- Job: keep spilled crop spray out of an electronics box that the tank's filler passes through.
- Datum: the filler's axis, at the upper face of the box's lower plate.
- Both plates are 1.2 mm thick, 38 mm apart inside, with a 73.4 mm hole on the axis.
- The filler cap, 64 mm across, stands inside and is turned by hand; the tank lies below.
- Room: 39 mm radius between the plates, but 37.9 mm in the top 2 mm, where a grommet's flange hangs from the upper plate; 37 mm radius above that plate.
- It goes in from above before the upper plate is fitted, and must not drop through.
- No load beyond handling. Water-based chemicals, outdoors.
- 120 a year.

This is a thin ring that only has to be tight and stay put. At 120 a year a mould would not pay, and turning it from thick bar would waste nearly all the material, so it is printed in PA12 and sealed.

The outside is 73 mm, 0.2 mm a side inside the plates' holes for sealant. A 1.5 mm wall leaves a 70 mm bore, 3 mm clear all round the cap. A collar 77 mm across and 2 mm high rests on the lower plate, which sets the height and stops the ring from falling through.

Both ends stand 1.5 mm proud of the plates. The upper rim gives the sealant a corner to lie in, and the lower one lets a spill drip off instead of creeping along the plate. The ends are chamfered 0.4 mm to enter the holes.

CAD program (FreeCAD, mm):

```python
"""Filler well. Sealed into both plates, and open below, so that a spill runs off over the tank; z from the collar's seat on the lower plate."""

import FreeCAD as App
import Part
from FreeCAD import Vector

LEAD_IN = 0.4  # chamfer on sleeves
PLATE_T = 1.2
PLATE_GAP = 38
WELL_BORE = 70
WELL_D = 73
WELL_LIP = 1.5
WELL_COLLAR = (77, 2)


def section(*corners):
    """Half a section, as radius and height, to revolve about z."""
    points = [Vector(x, 0, z) for x, z in corners]
    return Part.Face(Part.makePolygon(points + points[:1]))


bore, r, (collar, high) = WELL_BORE / 2, WELL_D / 2, WELL_COLLAR
low, top = -PLATE_T - WELL_LIP, PLATE_GAP + PLATE_T + WELL_LIP
half = section((bore, low), (r - LEAD_IN, low), (r, low + LEAD_IN), (r, 0), (collar / 2, 0), (collar / 2, high), (r, high), (r, top - LEAD_IN), (r - LEAD_IN, top), (bore, top))
well = half.revolve(Vector(0, 0, 0), Vector(0, 0, 1), 360)

result = well
Part.show(result)
```
